Required: 3,600 pivot pins a year, two for each door stay on a cabinet with three doors. A stay is a flat steel link 3 mm thick, with a 5.1 mm hole at each end. One pin points up from it and turns in the door's rim; the other points down and slides in a rail. One design should serve both.

Distances are from the face of the link that the pin stands on. The rim is 2 mm thick, begins at 1.5 mm and has a 6.3 mm hole. The rail is 3 mm thick, begins at 0.5 mm and has a 6.6 mm slot. Both need some free play along the pin. Other parts leave 8 mm of height. To be hung, the door can be lifted by only 5 mm, which brings the underside of its rim to 6.5 mm.

When the door is pushed past its stop, each pin takes 490 N sideways. The link is fitted to the rail first and the door is hung over the other pin afterwards, so both pins must be secured from their free ends, and be releasable.

A pin fixed in the link and held by a clip at its free end suits this order of fitting. It is turned from 6 mm bright S355 bar, which runs in both the 6.3 mm hole and the 6.6 mm slot.

A 5 mm spigot, 1.5 mm long, enters the link. The shoulder sets the pin square, and the other half of the hole's depth is left for a plug weld.

The groove for a 5 mm E-clip starts 4 mm from the link. That leaves 1 mm of play on the rail and 2 mm on the thinner rim. The pin ends at 5.9 mm, inside the 8 mm allowed and 0.6 mm short of the lifted rim, with a 0.5 mm chamfer to find its hole.

The spigot is the weakest loaded section. With the rim against the clip, its middle is 3 mm out, so bending gives 490 x 3 / 12.3 = 120 MPa, a third of the steel's yield. The groove lies beyond the load.

The model, in build123d:

```python
"""Stay pin. Hangs from z = 0; its spigot is plug welded."""

from build123d import *

WALL = 2  # less PLUG_WELD, this is the spigot's length
CLIP_GROOVE = 0.75
STAY_T = 3
STAY_PIN_D, STAY_PIN_L, STAY_SPIGOT, STAY_CLIP, STAY_FLOAT = 6, 5.9, 5, 5, 1  # one pin is clipped over the rim, the other under the rail
PLUG_WELD = 0.5
LEAD_IN = 0.5
STANDING, HANGING = (Align.CENTER, Align.CENTER, Align.MIN), (Align.CENTER, Align.CENTER, Align.MAX)


def ring(bore, outside, t):
    with BuildPart() as piece:
        Cylinder(outside / 2, t, align=STANDING)
        Hole(bore / 2)
    return piece.part


with BuildPart() as pin:
    Cylinder(STAY_PIN_D / 2, STAY_PIN_L, align=HANGING)
    Cylinder(STAY_SPIGOT / 2, WALL - PLUG_WELD, align=STANDING)
    chamfer(pin.edges().group_by(Axis.Z)[0], LEAD_IN)
    with Locations((0, 0, -STAY_T - STAY_FLOAT - CLIP_GROOVE)):
        add(ring(STAY_CLIP, 2 * STAY_PIN_D, CLIP_GROOVE), mode=Mode.SUBTRACT)

result = pin.part
```
